This piece closes the rear of a drone's fuselage and holds the cup that carries its pusher motor. Datum: hull axis, station aft from the nose, in mm.

The two hull skins end at station 1276; a bonded piece may reach inside them, 1.7 below their outer surface, forward to 1264, where frame strips end. The hull's outer line is 35 half wide, 35 up and 31 down at 1150, and 29 up, down and to each side at 1300. Its section is squarer than an ellipse: at 1300 it reaches 30.1 from the axis on the diagonals.

The motor cup is 50 in diameter and 12 deep, with its outer rims chamfered 0.5. Its rear face is centred on the axis at station 1294, and its own axis dips 4.5° going aft against the hull's. Four M3 threads enter it radially, at top, bottom and both sides, 7.5 ahead of that face; the button-head screws are 5 long. Motor leads pass forward through the middle.

The motor pushes forward with about 80 N and turns with up to 2.5 N m. Make 150 a year, for 0 to 40 °C.

The outside follows one axis and the seat another, 4.5° apart, which would take awkward set-ups to machine. At 150 a year I print it in PA12 powder.

The outside continues the hull from station 1276, and is cut off square to the motor's axis at its face. A lip reaches 10 mm forward inside the skins for the glue.

The cup sits in a 50.2 mm bore, 12 mm deep, with a lead-in. Ahead of it the bore narrows to 48 mm, so thrust presses the cup on a ledge and not on the screws: 80 N over about 76 mm², inside the cup's chamfer, is 1.1 MPa. The 48 mm way also passes the leads.

Four radial 3.4 mm holes take the screws. Torque loads each with 2.5 / (4 × 0.025) = 25 N. Flats of 6.5 mm seat the heads 26.5 mm from the axis, so a 5 mm screw reaches the cup's thread.

The part in CadQuery (millimetres):

```python
"""Tail ring. Closes the hull, and is the seat for the motor cup, here called FIREWALL."""

import math
import cadquery as cq

SLIP = 0.1
LEAD_IN = 0.6
LIP_GLUE = 0.2
CLEAR = {3: 3.4, 4: 4.5}  # clearance holes for M3 and M4
NOSE_Z, BODY_RISE = 121, 4.5
HULL = [  # station, half width, height over the axis, depth under it
    (0, 0, 0, 0), (25, 46, 44, 31), (75, 73, 72, 45), (150, 92, 95, 57), (260, 105, 110, 68), (400, 108, 113, 78),
    (550, 100, 101, 84), (700, 84, 83, 80), (850, 64, 65, 63), (1000, 47, 48, 42), (1150, 35, 35, 31), (1300, 29, 29, 29)]
FULL = 0.625
HULL_WALL = 1.5
LIP_IN = HULL_WALL + LIP_GLUE
LAP = 10
TAIL_SEAM = 1276
TAIL_END = 1290
PUSHER_Z = 222.5
FIREWALL = dict(d=50, skirt=12, screws=7.5, seat=26.5)
PUSHER = cq.Location((0, TAIL_END, PUSHER_Z), (1, 0, 0), -90)


def blend(rows, at):
    """The row at `at`, on a smooth curve through rows that begin with their place."""
    k = max(i for i in range(len(rows) - 1) if i == 0 or rows[i][0] <= at)

    def slope(i):
        sides = [(a, b) for a, b in zip(rows, rows[1:]) if rows[i] in (a, b)]
        weights = [1 / (b[0] - a[0]) for a, b in sides]
        return [sum(w * w * (b[j] - a[j]) for w, (a, b) in zip(weights, sides)) / sum(weights) for j in range(len(rows[0]))]

    h = rows[k + 1][0] - rows[k][0]
    t = (at - rows[k][0]) / h
    return [(1 + 2 * t) * (1 - t) ** 2 * a + t * (1 - t) ** 2 * h * p + t * t * (3 - 2 * t) * b + t * t * (t - 1) * h * q
            for a, b, p, q in zip(rows[k], rows[k + 1], slope(k), slope(k + 1))]


def steps(a, b, count):
    return [a + (b - a) * k / count for k in range(count + 1)]


def hull_row(station, inset=0.0):
    """Half width, height and depth of the hull, inset under its outside."""
    rows = [(math.sqrt(s), *sizes) for s, *sizes in HULL]
    here, next_ = (blend(rows, math.sqrt(station + step))[1:] for step in (0, 0.01))
    return [a - inset * math.hypot(1, (b - a) / 0.01) for a, b in zip(here, next_)]


def arch(y, w, h, full=FULL):
    """Half a section, from +w over h to -w."""
    sides = [[(w, y, 0), (w, y, h * full), (w * full, y, h), (0, y, h)],
             [(0, y, h), (-w * full, y, h), (-w, y, h * full), (-w, y, 0)]]
    return [cq.Edge.makeBezier([cq.Vector(*p) for p in points]) for points in sides]


def oval(y, w, top, depth, full=FULL):
    return cq.Wire.assembleEdges(arch(y, w, top, full) + arch(y, -w, -depth, full))


def stations(start, end):
    """Sections lie closer where the nose curves."""
    a, b = math.sqrt(start), math.sqrt(end)
    return [q * q for q in steps(a, b, max(3, round((b - a) / 0.6)))]


def hull(start, end, inset=0.0):
    return cq.Solid.makeLoft([oval(s, *hull_row(s, inset)) for s in stations(start, end)])


IN_BODY = cq.Location((0, 0, 0), (1, 0, 0), -BODY_RISE) * cq.Location((0, 0, -NOSE_Z))
end = IN_BODY * PUSHER

# The motor cup's seat, with z along the motor's axis and the ring's end face at 0
bore = FIREWALL["d"] / 2 + SLIP
inner = FIREWALL["d"] / 2 - 1
seat = (
    cq.Workplane("XZ")
    .polyline([
        (0, -40), (inner, -40), (inner, -FIREWALL["skirt"]), (bore, -FIREWALL["skirt"]),
        (bore, -LEAD_IN), (bore + LEAD_IN, 0), (50, 0), (50, 30), (0, 30),
    ])
    .close()
    .revolve(360, (0, 0), (0, 1))
)

# Clearance hole and head seat of one screw
screw = (
    cq.Workplane("YZ", origin=(20, 0, -FIREWALL["screws"]))
    .circle(CLEAR[3] / 2)
    .extrude(15)
    .union(
        cq.Workplane("YZ", origin=(FIREWALL["seat"], 0, -FIREWALL["screws"]))
        .circle(6.5 / 2)
        .extrude(35 - FIREWALL["seat"])
    )
)
for angle in (0, 90, 180, 270):
    seat = seat.union(screw.rotate((0, 0, 0), (0, 0, 1), angle))

ring = (
    cq.Workplane(obj=hull(TAIL_SEAM, HULL[-1][0]))
    .union(cq.Workplane(obj=hull(TAIL_SEAM - LAP, TAIL_SEAM + 2, LIP_IN)))
    .cut(cq.Workplane(obj=seat.val().moved(end)))
)

result = ring
```
